- The rear skin of a robot's screen mast.
- Datum: floor and centreline, in mm. The rear face rises upright from z = 330, then leans back 25 degrees from about z = 675.
- Outline: 120 wide, flaring to 240 between corners at z = 558 and 733, which are rounded to R350 and R250; the head ends at z = 897, with top corners of R20. A 1.2 side band is joined to its edges.
- Fixing: four M6 screws at y = ±32, z = 348 and 466, through a 4 mm steel plate inside. A 220 N push on the screen pulls up to 450 N on a screw.
- The screen's middle lies square in front of this skin's point at z = 815; the sizes below run along the slope. Behind the screen, a clamp 186 x 90 must go in from the rear. A hand must reach a plug at the screen case's lower edge, 51 below the screen's middle.
- A cover plate, centred 14 below the screen's middle, is held by M3 screws 212 x 108 apart.
- 200 a year.

The skin bends in one direction only, so it can be cut flat and rolled. I use 1.2 mm DC01, which rolls easily, welds to the side band and takes powder coat. A moulded shell would need a tool that 200 a year don't repay.

The knee is rolled to R260, a soft curve instead of a crease. The flare is in the cut outline.

The service opening is 196 x 132 mm. The clamp passes with 5 mm at each end, and the opening reaches 29 mm below the screen's case, where the plug is. Four 4.2 mm holes take M3 clinch nuts, 8 mm outside the opening's sides.

Thin skin wouldn't bear 450 N at a screw alone. The 7 mm holes let the M6 screws clamp it against the plate inside, which spreads the pull. The outer edges are broken by 0.3 mm. So is the service opening's inner edge, which would otherwise be sharp and could cut a hand that reaches for the plug.

The part in CadQuery (millimetres):

```python
"""Mast back."""

import math
import cadquery as cq

SKIN = 1.2  # sheet gauge
EDGE_BREAK = 0.3  # on cut edges that a hand meets
MAST_Z, MAST_FRONT, MAST_BACK, KNEE_Z, LEAN = 330, -331, -292, 703, 25
HEAD_L, HEAD_DEEP, HEAD_R, BACK_R = 236, 47, 20, 260
STEM_Y, HEAD_Y, FLARE_Z, FLARE_R = 60, 120, (558, 733), (350, 250)
SCREEN_AT = 145
HATCH_HOLE = (196, 132)
HATCH_PITCH = (212, 108)
HATCH_DROP = 14  # so that a hand reaches the plug under the screen
MAST_HOLE = 7
MAST_SCREWS = [(y, z) for z in (348, 466) for y in (-32, 32)]
CLINCH_HOLE = {3: 4.2, 4: 5.4, 6: 8.7}
SIN, COS = math.sin(math.radians(LEAN)), math.cos(math.radians(LEAN))
SCREEN_PLANE = cq.Plane(
    origin=(MAST_FRONT + SCREEN_AT * SIN, 0, KNEE_Z + SCREEN_AT * COS), xDir=(0, -1, 0), normal=(-COS, 0, SIN)
)
HATCH_PLANE = cq.Plane(
    origin=SCREEN_PLANE.toWorldCoords((0, -HATCH_DROP, -HEAD_DEEP)), xDir=(0, 1, 0), normal=(COS, 0, -SIN)
)


def mast_line(x, deep, radius):
    """Foot, both ends of the knee's bend and top of a face of the mast that rises at x and lies deep behind the head's front."""
    knee = KNEE_Z + ((x - MAST_FRONT) * COS - deep) / SIN
    tangent = radius * math.tan(math.radians(LEAN) / 2)
    top = (MAST_FRONT + HEAD_L * SIN + deep * COS, KNEE_Z + HEAD_L * COS - deep * SIN)
    return (x, MAST_Z), (x, knee - tangent), (x + tangent * SIN, knee + tangent * COS), top


def mast_outline():
    """The mast's flared shape as seen from the front."""
    half = [(STEM_Y, MAST_Z - 10), (STEM_Y, FLARE_Z[0]), (HEAD_Y, FLARE_Z[1]), (HEAD_Y, KNEE_Z + 2 * HEAD_L)]
    outline = (
        cq.Workplane("YZ", origin=(MAST_FRONT - 5, 0, 0))
        .polyline(half + [(-y, z) for y, z in half[::-1]])
        .close()
        .extrude(170)
    )
    for z, radius in zip(FLARE_Z, FLARE_R):
        corners = cq.selectors.BoxSelector((MAST_FRONT - 10, -HEAD_Y - 10, z - 1), (0, HEAD_Y + 10, z + 1))
        outline = outline.edges(corners).fillet(radius)
    return outline


# the bent sheet, cut to the mast's outline
front = mast_line(MAST_BACK - SKIN, HEAD_DEEP - SKIN, BACK_R + SKIN)
rear = mast_line(MAST_BACK, HEAD_DEEP, BACK_R)
back = (
    cq.Workplane("XZ")
    .moveTo(*front[0])
    .lineTo(*front[1])
    .tangentArcPoint(front[2], relative=False)
    .lineTo(*front[3])
    .lineTo(*rear[3])
    .lineTo(*rear[2])
    .tangentArcPoint(rear[1], relative=False)
    .lineTo(*rear[0])
    .close()
    .extrude(HEAD_Y + 10, both=True)
    .intersect(mast_outline())
)
back = back.faces(">Z").edges("not |Y").fillet(HEAD_R)

# the skin's rear, along its outline but not along the bend
back = (
    back.faces()
    .filter(lambda face: face.normalAt().x > 0.5)
    .edges("(not |Y) or >Z or <Z")
    .chamfer(EDGE_BREAK)
)

# the service opening, with both of its rims broken
opening = cq.Sketch().rect(*HATCH_HOLE).vertices().fillet(5)
back = back.cut(cq.Workplane(HATCH_PLANE).placeSketch(opening).extrude(10, both=True))
rims = [e for face in back.faces().vals() for wire in face.innerWires() for e in wire.Edges()]
back = back.newObject(rims).chamfer(EDGE_BREAK)

# holes for the hatch's clinch parts and the mast's screws
back = back.cut(
    cq.Workplane(HATCH_PLANE).rarray(*HATCH_PITCH, 2, 2).circle(CLINCH_HOLE[3] / 2).extrude(10, both=True)
)
back = back.cut(
    cq.Workplane("YZ", origin=(MAST_BACK, 0, 0))
    .pushPoints(MAST_SCREWS)
    .circle(MAST_HOLE / 2)
    .extrude(10, both=True)
)

result = back
```
